Background: a servo's motor drives this wheel, which turns the next pinion. Heights count from the deck below, radii from the wheel's axis.

- Drive: 10-tooth pinion, module 0.3, 20 degrees, shift +0.4, root 2.49 mm, centres 9 mm; 5 N at stall, wheel speed about 4,000 rpm.
- It sits at height 0.4 on the next pinion's end: 11 teeth, module 0.3, shift +0.5, tips cut to 3.5 mm over 0.9 mm. It must not slip or wobble.
- The pair floats 0.1 mm down and 0.2 up.
- Overhead, a turning hub starts at 1.65, and the wheel that the next pinion drives at 1.8, or 1.6 when it floats down.
- A 6.8 mm boss stands 11.25 mm away; opposite, a post begins at radius 8.1.
- 60,000 a year, greased.

With 5 N on the teeth this wheel needs little strength but runs fast, so I choose brass C360, turned and hobbed without heat treatment.

The 9 mm centres give 50 teeth, with a shift of −0.4 to balance the pinion. The tip is 15.35 mm. That radius, 7.675 mm, passes the boss by 0.17 mm and the post by 0.4, and leaves 0.08 mm at the pinion's root. The teeth are cut 0.05 mm thin, so that small errors in the centres don't bind the mesh.

Thickness is 0.8 mm. From height 0.4 the wheel ends at 1.2, or 1.4 when it floats up, which is 0.25 mm below the hub and 0.2 mm below the next wheel at its lowest.

The bore is broached to the pinion's own tooth form, 0.015 mm tight on the tips. The flanks carry the torque, so even this thin disc holds without a key. It is a plain flat disc with no hub.

CAD program (FreeCAD, mm):

```python
"""First wheel. Its underside is at z = 0, which is height 0.4 above the deck."""

import math
import FreeCAD as App
import Part
from FreeCAD import Vector


class Gear:
    def __init__(self, module, teeth, shift, tip_d, backlash, angle=20):
        self.module = module
        self.teeth = teeth
        self.shift = shift
        self.tip_d = tip_d
        self.backlash = backlash
        self.angle = angle


FINE_BACKLASH = 0.05  # off this wheel's teeth, for the scatter of the moulded centres
WHEEL_1 = Gear(0.3, 50, -0.4, 15.35, FINE_BACKLASH)
PINION_1 = Gear(0.3, 11, 0.5, 4.15, 0.02)
WHEEL_PRESS = 0.015
WHEEL_1_T = 0.8
SEAT_1_D = 3.5


def polar(r, angle):
    return Vector(r * math.cos(angle), r * math.sin(angle), 0)


def root_d(gear):
    return gear.module * (gear.teeth - 2.5 + 2 * gear.shift)


def flank(gear, foot_d=None):
    """Radius and half angle of a tooth at its foot, and at the start, middle and end of its involute."""
    pressure = math.radians(gear.angle)
    base, foot, tip = gear.module * gear.teeth / 2 * math.cos(pressure), (foot_d or root_d(gear)) / 2, gear.tip_d / 2
    at_base = (math.pi / 2 + 2 * gear.shift * math.tan(pressure) - gear.backlash / gear.module) / gear.teeth + math.tan(pressure) - pressure
    start = max(base, foot)
    rolls = [(r, math.acos(base / r)) for r in (start, (start + tip) / 2, tip)]
    return [(foot, at_base)] * (foot < base) + [(r, at_base - math.tan(roll) + roll) for r, roll in rolls]


def teeth(gear, foot_d=None):
    """A gear's outline, with a tooth on +x."""
    side, pitch = flank(gear, foot_d), 2 * math.pi / gear.teeth
    (foot, foot_half), tip = side[0], side[-1][0]
    rise, fall = ([polar(r, way * half) for r, half in side] for way in (-1, 1))
    tooth = [Part.Arc(*rise[-3:]), Part.Arc(rise[-1], polar(tip, 0), fall[-1]), Part.Arc(*fall[-3:])]
    if len(side) > 3:
        tooth = [Part.LineSegment(*rise[:2])] + tooth + [Part.LineSegment(*fall[:2])]
    tooth.append(Part.Arc(fall[0], polar(foot, pitch / 2), polar(foot, pitch - foot_half)))
    edges = [curve.toShape() for curve in tooth]
    return Part.Face(Part.Wire([
        edge.rotated(Vector(0, 0, 0), Vector(0, 0, 1), 360 * k / gear.teeth)
        for k in range(gear.teeth) for edge in edges
    ]))


def keyed_bore(pinion, seat_d):
    """A wheel's broached bore, which grips its pinion's shortened teeth, and the drill that goes before the broach."""
    bore = Gear(pinion.module, pinion.teeth, pinion.shift, seat_d - WHEEL_PRESS, pinion.backlash, pinion.angle)
    return bore, math.ceil(root_d(pinion) * 10 + 0.5) / 10


BORE_1 = keyed_bore(PINION_1, SEAT_1_D)

wheel = teeth(WHEEL_1).extrude(Vector(0, 0, WHEEL_1_T))
wheel = wheel.cut(teeth(*BORE_1).extrude(Vector(0, 0, WHEEL_1_T)))

result = wheel
Part.show(result)
```
